Four hand valves sit on a panel in an acid cabinet. Each needs a plate between its soft PFA body and the panel, so that the complete valve comes off toward the front.

Origin: the valve's axis; x right, y up.

- Body: rear face 19 mm behind the tubes' plane, M4 threads at x ±16, y 24 and −62. It is 66 mm wide from y 22 to −62 and 44 mm wide beyond.
- Panel: front face 25 mm behind that plane, M5 threads at x ±28, y 31 and −71.
- Two steel bars lie against the body's rear at x ±28, upright, 43 × 9 × 5 mm. Each takes two M4 screws from the front and must not turn with them.
- A tube nut, 44 mm in diameter, slides along the x axis from the right to x = 36.
- A strong hand puts 5 N m on the valve's handle.
- Acid splashes and vapour, 15 to 40 °C.
- 160 a year.

Body and panel leave 6 mm between them, and the plate fills it. It is routed from polypropylene sheet, which stands the acid.

The order of assembly sets the holes. Four M4 screws go into the body from behind, their heads sunk 2.5 mm below the rear face so that the plate lies flat on the panel. Four 5.5 mm holes for the panel's screws lie beside the narrow ends of the body, where a key reaches them from the front. The plate is 80 × 117 mm to take them in. At 5 N m each carries about 5,000 / (4 × 58) = 22 N.

Two upright slots, 9.4 mm wide, take the steel bars. The slot's flanks keep a bar from turning, and the panel shuts it in from behind.

The tube nut reaches 22 mm behind the tubes' plane, 3 mm past the plate's front face, and would strike the right edge at x = 40. A notch 32 mm high and 5.5 mm deep moves that edge back to 34.5 mm, so the nut can come fully off its thread.

The part in OpenSCAD (millimetres):

```openscad
// Hand valve base.

$fn = 96;

CLEARANCE = [[3, 3.4], [4, 4.5], [5, 5.5], [6, 6.6]];  // ISO 273 holes, by the screw's thread
COUNTERSINK = 8.96;  // ISO 10642 M4
LINE_Y = 170;
PANEL_Y = 195;
BASE_Z = LINE_Y - PANEL_Y;
BASE_T = 6;
HEAD_BORE = 11;
HEAD_SINK = 2.5;
TIE_X = 28;  // the steel bars' M4 screws from the front, tightened to 0.7 N m
TIE_Y = 17;
NUT_BAR_SLOT = 9.4;
HAND_BASE_W = 80;
HAND_BASE_TOP = 39;
HAND_BASE_BOTTOM = -78;
NUT_NOTCH_W = 32;  // the tube nut slides back through it
NUT_NOTCH_DEPTH = 5.5;
NUT_NOTCH_R = 5;
HAND_FEET = [for (y = [31, -71], x = [-28, 28]) [x, y]];
HAND_BOLTS = [for (y = [24, -62], x = [-16, 16]) [x, y]];  // base to body
eps = 0.01;

module rounded_rectangle(w, h, r) {
    offset(r = r)
        square([w - 2 * r, h - 2 * r], center = true);
}

// Bore for a sunk countersunk head, from the plate's back at z = 0.
module bolt_hole() {
    hole_r = lookup(4, CLEARANCE) / 2;
    sink_r = COUNTERSINK / 2;
    rotate_extrude()
        polygon([
            [0, -eps],
            [HEAD_BORE / 2, -eps],
            [HEAD_BORE / 2, HEAD_SINK],
            [sink_r, HEAD_SINK],
            [hole_r, HEAD_SINK + sink_r - hole_r],
            [hole_r, BASE_T + eps],
            [0, BASE_T + eps]
        ]);
}

module nut_bar_slot() {
    hull()
        for (y = [-TIE_Y, TIE_Y])
            translate([0, y])
                circle(d = NUT_BAR_SLOT);
}

// A plate that is screwed to a body from behind and to the panel from the front.
module valve_base(bolts, feet) {
    translate([0, 0, BASE_Z])
        difference() {
            linear_extrude(BASE_T)
                difference() {
                    children();
                    for (p = feet)
                        translate(p)
                            circle(d = lookup(5, CLEARANCE));
                    for (x = [-TIE_X, TIE_X])
                        translate([x, 0])
                            nut_bar_slot();
                }
            for (p = bolts)
                translate(p)
                    bolt_hole();
        }
}

module outline() {
    difference() {
        translate([0, (HAND_BASE_TOP + HAND_BASE_BOTTOM) / 2])
            rounded_rectangle(HAND_BASE_W, HAND_BASE_TOP - HAND_BASE_BOTTOM, 6);
        translate([HAND_BASE_W / 2, 0])
            rounded_rectangle(2 * NUT_NOTCH_DEPTH, NUT_NOTCH_W, NUT_NOTCH_R);
    }
}

valve_base(HAND_BOLTS, HAND_FEET)
    outline();
```
